A toy robot needs a hand that looks like a claw and holds a pen, 10.5 mm thick and 10 g, upright or at any angle. The child slides the pen in from the end.

The hand plugs into the forearm and must turn there without end, by hand, and then stay put. Measured from the forearm's end face, the socket has a 4.2 mm bore with a catching edge 6.4 mm in. At its mouth is a recess, 5.6 mm wide and 1.3 mm deep, for a dry 4 × 1 mm O-ring. The forearm's end is about 9 mm square.

Keep the pen's centre close to the wrist, since its weight loads every joint up to the shoulder. It is a visible piece for indoor use, and we need 200,000 a year.

Holding a pen by friction needs a spring, and the claw's own shape supplies it. There are two C-shaped walls, each 1.1 mm thick, joined only at the fingertips. The outer one, of 9.7 mm radius, is the visible claw. The inner one has an 11 mm bore and can give.

A bead stands 0.7 mm out from the back of that bore and pushes the pen against the front lips. A 10.5 mm pen is squeezed by about 0.16 mm; anything much thinner stays loose. The pen's centre is then 10.4 mm from the wrist, about as near as the two walls allow. A thickness of 8.8 mm matches the forearm.

The wrist is a 4 mm split peg with 4.8 mm barbs. The barbs' corners stand further outside the round bore than their middles, so each prong bends 0.36 mm over some 5.7 mm, about 2.3%. That is near the limit of ABS but acceptable for a joint snapped in once. All outlines run through the thickness, so a plain mould parted in the middle makes it.

The model, in build123d:

```python
"""Claw. The origin is the wrist's face; the fingers point along x."""

from math import cos, radians, sin, tan
from build123d import *

DRAFT = 0.7
FOREARM = 17.3
CLAW_R, CLAW_BORE, CLAW_T = 9.7, 11, 8.8
ARM_PEG, ARM_BARB = 4, 4.8  # the split pegs of shoulder, elbow and wrist
Z = Vector(0, 0, 1)
CUT = Mode.SUBTRACT


def polar(r, angle):
    return r * cos(radians(angle)), r * sin(radians(angle))


def post(at, way, d, length, draft=DRAFT):
    """A round boss, peg or core pin, d across at its start; it narrows by the draft."""
    plane, tip = Plane(at, z_dir=way), d / 2 - length * tan(radians(draft))
    return Solid.make_cone(d / 2, tip, length, plane) if draft else Solid.make_cylinder(d / 2, length, plane)


def block(x0, x1, y0, y1, z0, z1):
    return Solid.make_box(abs(x1 - x0), abs(y1 - y0), abs(z1 - z0), Plane((min(x0, x1), min(y0, y1), min(z0, z1))))


def turned(points, plane=Plane.XY):
    """A solid of revolution about the plane's z axis from (radius, height) corners."""
    return plane.location * Solid.revolve(Face(Wire.make_polygon([(r, 0, z) for r, z in points])), 360, Axis.Z)


SPLIT, SPLIT_ROOT = 1.4, 0.75  # the prongs of elbow and wrist are 5.7 long and bend by 2.3% to snap in; the peg is whole for its first 0.75, so the slot starts under the friction ring
WRIST_CATCH = FOREARM - 6.4
CLAW_AT = CLAW_R + 0.4


def claw_band(outer, finger, inner):
    """A C-shaped outline: an arc, the finger's corners and an arc back. Each arc is given by the radius and angle of its end."""
    half = [polar(*outer), *finger, polar(*inner)]
    arcs = [Edge.make_three_point_arc(polar(r, a), (-r, 0), polar(r, -a)) for r, a in (outer, inner)]
    lines = [e for side in (1, -1) for e in Wire.make_polygon([(x, side * y) for x, y in half], close=False).edges()]
    return Pos(CLAW_AT, 0) * Face(Wire.combine(arcs + lines)[0])


def claw_room():
    return claw_band((CLAW_R - 1.1, 99), [(5.6, 6.1), (8.4, 3.6), (8.4, 3), (7.6, 3), (6.5, 4.4)], (CLAW_BORE / 2 + 1.1, 37))


c, bore = CLAW_AT, CLAW_BORE / 2
with BuildPart() as claw:
    outline = claw_band((CLAW_R, 99), [(6.1, 7.1), (10.2, 3.5), (10.2, 1.9), (7.1, 1.9), (6.1, 3.1)], (bore, 29))
    extrude(outline, amount=CLAW_T / 2, both=True, taper=DRAFT)
    extrude(claw_room(), amount=CLAW_T / 2, both=True, taper=-DRAFT, mode=CUT)  # between the outer band and the gripping ring
    add(post((c - bore, 0, -2), Z, 1.4, 4, 0))  # a bead that presses on what is held
    r, barb, catch = ARM_PEG / 2, ARM_BARB / 2, WRIST_CATCH - FOREARM - 0.1
    add(turned([(0, catch), (r, catch), (r, 0.1), (3.3, 0.1), (3.3, 1.2), (0, 1.2)], Plane.YZ))
    add(turned([(0, catch - 2), (r - 0.25, catch - 2), (barb, catch - 0.3), (barb, catch), (0, catch)], Plane.YZ) & block(-9, 0, -3, 3, -1.2, 1.2))
    with BuildSketch():
        with Locations((-SPLIT_ROOT - 6, 0)):
            SlotOverall(12, SPLIT)
    extrude(amount=3, both=True, mode=CUT)

result = claw.part
```
